A customer's conductive gasket needs a flat, stiff frame to press against, round the mouth of a sheet-metal cage for two optical modules; the frame also grounds the cage to it. Taking y from the gasket's rear face, x from the cage's middle and z from its underside, the mouth is 38.25 mm wide and 9.4 high with walls 0.25 thick, starts at y 0.75, and carries thin sprung hems that reach forward to y 0.6 and need 0.2 of room outside the walls. Slots 1.4 wide and 0.7 long, centred at y 2.35, are open in the roof at x ±5.1 and in both side walls at z 4.6; nothing may pass through them into the ports, the board's edge stands at y 4, the frame may be 45 wide, and 100,000 are wanted yearly.

A closed frame with a flat face and small solid catches is a die casting's job, so I choose zinc, plated with copper and nickel for a conducting surface. It is 40.6 by 12.65 and 2 deep, with 1.5 degrees of draft.

A lip 0.6 thick stands in front of the cage's mouth. The hems bear on it, so the gasket's push passes straight into the cage. Behind the lip a seat leaves 0.2 round the walls for the hems.

Four lugs reach back over the slots, each with a peg 1.2 wide. A ramp of 32 degrees presses the sheet in as the frame goes on. The peg's square face then catches 0.23 deep, and its end stays 0.02 short of the port.

Those faces look forward and would be undercuts. Notches 2.7 wide in the opening let the die reach them from the front, at the cost of a narrower gasket land there.

The part in CadQuery (millimetres):

```python
"""Flange. The frame round both ports. Roof and side walls spring over the ramps of its four pegs."""

from math import radians, tan
import cadquery as cq

PITCH = 19
PORT_H = 8.9
SIDES = (-1, 1)
T, R = 0.25, 0.25  # cage sheet and its inside bend radius
WALL_X, ROOF_Z = PITCH, PORT_H + 2 * T  # middle of a side wall, top of the roof
PLAY = 0.05
FLANGE_W, FLANGE_Z, FLANGE_D, FLANGE_R, DRAFT = 40.6, (-1.25, 11.4), 2, 1.7, 1.5
LUG_X, LUG_Z, LUG_L, LUG_W, LUG_R, TOP_LUG_H, SIDE_LUG_H = 5.1, 4.6, 1, 2.2, 0.3, 1.7, 0.7
LIP, NOTCH_W = 0.6, 2.7
SEAT_GAP = 0.2  # room for the finger strips' sprung hems
PEG_W = 1.4
PEG_H, PEG_LAND, PEG_PLAY = 0.43, 0.1, 0.1  # a peg's height, the flat between its square face and its ramp, and its room in the slot
PEG_FACE_Y = FLANGE_D + PEG_PLAY
SEAT_X = WALL_X + T / 2 + SEAT_GAP


def lug_places():
    """For each lug of the flange, a plane on the seat's wall (y rearward, z outward), and the metal's height over it."""
    return ([(cq.Plane((s * LUG_X, 0, ROOF_Z + SEAT_GAP), (1, 0, 0), (0, 0, 1)), TOP_LUG_H) for s in SIDES]
            + [(cq.Plane((s * SEAT_X, 0, LUG_Z), (0, 0, -s), (s, 0, 0)), SIDE_LUG_H) for s in SIDES])


def notch(place):
    """The way by which the die reaches a peg's square face from the front. It runs out level with the seat."""
    depth = (2 * PEG_FACE_Y - LIP) * tan(radians(DRAFT))
    return (
        cq.Workplane(cq.Plane(place.toWorldCoords((0, 0, depth)), place.xDir, (0, 1, 0)))
        .rect(NOTCH_W, NOTCH_W, centered=(True, False))
        .extrude(PEG_FACE_Y, taper=DRAFT)
    )


low, high = FLANGE_Z
end = FLANGE_D + LUG_L
peg_root = (end - LIP) * tan(radians(DRAFT))

outline = cq.Sketch().rect(FLANGE_W, high - low).vertices().fillet(FLANGE_R)
back = cq.Workplane("XZ", origin=(0, FLANGE_D, (low + high) / 2))
flange = back.placeSketch(outline).extrude(FLANGE_D, taper=DRAFT).faces("<Y").edges().fillet(R)

# rail under the floor, lugs on roof and side walls
under_floor = (
    cq.Workplane("YZ")
    .polyline([
        (FLANGE_D, -SEAT_GAP),
        (end, -SEAT_GAP - LUG_L * tan(radians(DRAFT))),
        (end, low - 1),
        (FLANGE_D, low - 1),
    ])
    .close()
    .extrude(FLANGE_W, both=True)
)
rail = back.placeSketch(outline).extrude(-LUG_L, taper=DRAFT).intersect(under_floor)
flange = flange.union(rail)
for place, height in lug_places():
    lug = (
        cq.Workplane(cq.Plane(place.origin, place.yDir, place.xDir))
        .moveTo(FLANGE_D, 0)
        .lineTo(end, 0)
        .lineTo(end, height - LUG_R)
        .tangentArcPoint((end - LUG_R, height), relative=False)
        .lineTo(FLANGE_D, height)
        .close()
        .extrude(LUG_W / 2, both=True)
    )
    flange = flange.union(lug)

# opening, with a notch at each lug, and behind its lip the seat for the cage's mouth
opening = (
    cq.Workplane("XZ", origin=(0, 0, ROOF_Z / 2))
    .placeSketch(cq.Sketch().rect(2 * WALL_X - T + PLAY, PORT_H + 2 * PLAY).vertices().fillet(0.4))
    .extrude(-FLANGE_D, taper=DRAFT)
)
flange = flange.cut(opening)
for place, _ in lug_places():
    flange = flange.cut(notch(place))
seat = (
    cq.Workplane("XZ", origin=(0, LIP, ROOF_Z / 2))
    .placeSketch(cq.Sketch().rect(2 * SEAT_X, ROOF_Z + 2 * SEAT_GAP).vertices().fillet(0.4))
    .extrude(LIP - end, taper=-DRAFT)
)
flange = flange.cut(seat)

# pegs, which once plated end just short of the ports
for place, _ in lug_places():
    peg = (
        cq.Workplane(cq.Plane(place.origin, place.yDir, place.xDir))
        .polyline([(PEG_FACE_Y, -PEG_H), (PEG_FACE_Y + PEG_LAND, -PEG_H), (end, peg_root), (PEG_FACE_Y, peg_root)])
        .close()
        .extrude(PEG_W / 2 - PEG_PLAY, both=True)
    )
    flange = flange.union(peg)

result = flange
```
